Twelve coils in a motor's stator must be joined to each other and to three supply cores, in little height. Every 30° round the axis, two 1.5 mm wire ends stand up. Seen with the tooth along X, they are at (22.8, -3.8) and (29.2, 5.4) mm. They end 2.6 mm above the plastic rim that this part rests on. Three posts on the rim, 4 mm wide and from about 32.7 mm radius outward, stand at 15°, 135° and 225°. A shield surrounds the part with a 68.7 mm bore, and a 35 mm bearing must pass through its middle during assembly. The supply cores are 12 AWG; they enter at 90° and need slack. Each phase carries 24.5 A, and 74 A for seconds. One per motor, 10,000 a year.

Joining 24 stiff ends by hand would be slow and easy to get wrong. A circuit board in FR4 puts every joint in a fixed place and can be soldered in one operation.

It is 1.6 mm thick, so the wire ends show 1 mm above it. The outside is 67.6 mm, about 0.5 mm clear of the shield. The 38 mm bore lets the bearing pass with 1.5 mm all round and leaves a ring nearly 15 mm wide for heavy conductors.

Coil holes are 1.9 mm, which gives the 1.5 mm wires 0.2 mm all round. Three notches fit the posts with 0.15 mm of play on each flank. Their uneven spacing means the ring goes on only one way.

The three 2.6 mm phase holes lie at 240°, 270° and 300°, opposite the cores' entry. The cores then run half a turn round the motor, and that length is their slack.

Bare FR4 would join nothing and carry none of the 24.5 A. So the coil and phase holes are plated through, to the sizes above, and the board has four layers of 0.14 mm copper within its thickness: one for each phase, at least 7.5 mm wide in all where it passes the other holes, and one for the joints between coils. That gives each phase 1.05 mm² of copper. Half a turn of it loses about 1 W at 24.5 A, and 10 W for seconds at 74 A. The model gives the outline and the finished holes; the copper needs its own artwork, to these widths.

The model, in FreeCAD:

```python
"""Connection ring."""

import FreeCAD as App
import Part
from FreeCAD import Vector
from math import cos, radians, sin

SLOTS = 12
TOOTH_W = 5.4
LINER_T = 0.25
LINER_PLAY = 0.05
RIM_BORE = 65.2
POST_W = 4
POST_PLAY = 0.15
POST_ANGLES = (15, 135, 225)
WIRE_PITCH = 1.6
FIRST_ROW = 22.8
LAYERS = (6, 2)
FIRST_LAYER = TOOTH_W / 2 + LINER_PLAY + LINER_T + WIRE_PITCH / 2
BOARD_T, RING_D, RING_BORE = 1.6, 67.6, 38  # the thickness includes four layers of 0.14 copper
COIL_HOLE, PHASE_HOLE, PHASE_OUT = 1.9, 2.6, 27.5  # holes as finished, plated through
PHASE_ANGLES = (300, 270, 240)  # opposite the supply cores' entry at 90 degrees, which gives them their slack


def polar(radius, angle):
    return radius * cos(radians(angle)), radius * sin(radians(angle))


def turned(point, angle):
    (x, y), c, s = point, cos(radians(angle)), sin(radians(angle))
    return x * c - y * s, x * s + y * c


TOOTH_ANGLES = [k * 360 / SLOTS for k in range(SLOTS)]


def coil_legs():
    """Where each straight run of wire lies beside a tooth on the X axis: out along the first layer, back along the second."""
    rows = [FIRST_ROW + k * WIRE_PITCH for k in range(LAYERS[0])]
    first = [(x, side * FIRST_LAYER) for x in rows for side in (-1, 1)]
    return first + [(x, side * (FIRST_LAYER + WIRE_PITCH)) for x in rows[::-1][:LAYERS[1]] for side in (-1, 1)]


COIL_STARTS = [turned(coil_legs()[0], a) for a in TOOTH_ANGLES]
COIL_ENDS = [turned(coil_legs()[-1], a) for a in TOOTH_ANGLES]
PHASE_PADS = [polar(PHASE_OUT, a) for a in PHASE_ANGLES]

# the disc's seam lies in the first post's notch, so each arc of the rim is one face
disc = Part.makeCylinder(RING_D / 2, BOARD_T).rotated(Vector(0, 0, 0), Vector(0, 0, 1), POST_ANGLES[0])

notch_l, notch_w = RING_D - RIM_BORE + 2 * POST_PLAY, POST_W + 2 * POST_PLAY
notch = Part.makeBox(notch_l, notch_w, BOARD_T, Vector(RING_D / 2 - notch_l / 2, -notch_w / 2, 0))
notch = notch.makeFillet(0.5, [e for e in notch.Edges if e.BoundBox.ZLength > BOARD_T / 2])

cuts = [Part.makeCylinder(RING_BORE / 2, BOARD_T)]
cuts += [notch.rotated(Vector(0, 0, 0), Vector(0, 0, 1), a) for a in POST_ANGLES]
cuts += [Part.makeCylinder(COIL_HOLE / 2, BOARD_T, Vector(x, y, 0)) for x, y in COIL_STARTS + COIL_ENDS]
cuts += [Part.makeCylinder(PHASE_HOLE / 2, BOARD_T, Vector(x, y, 0)) for x, y in PHASE_PADS]

result = disc.cut(cuts)
Part.show(result)
```
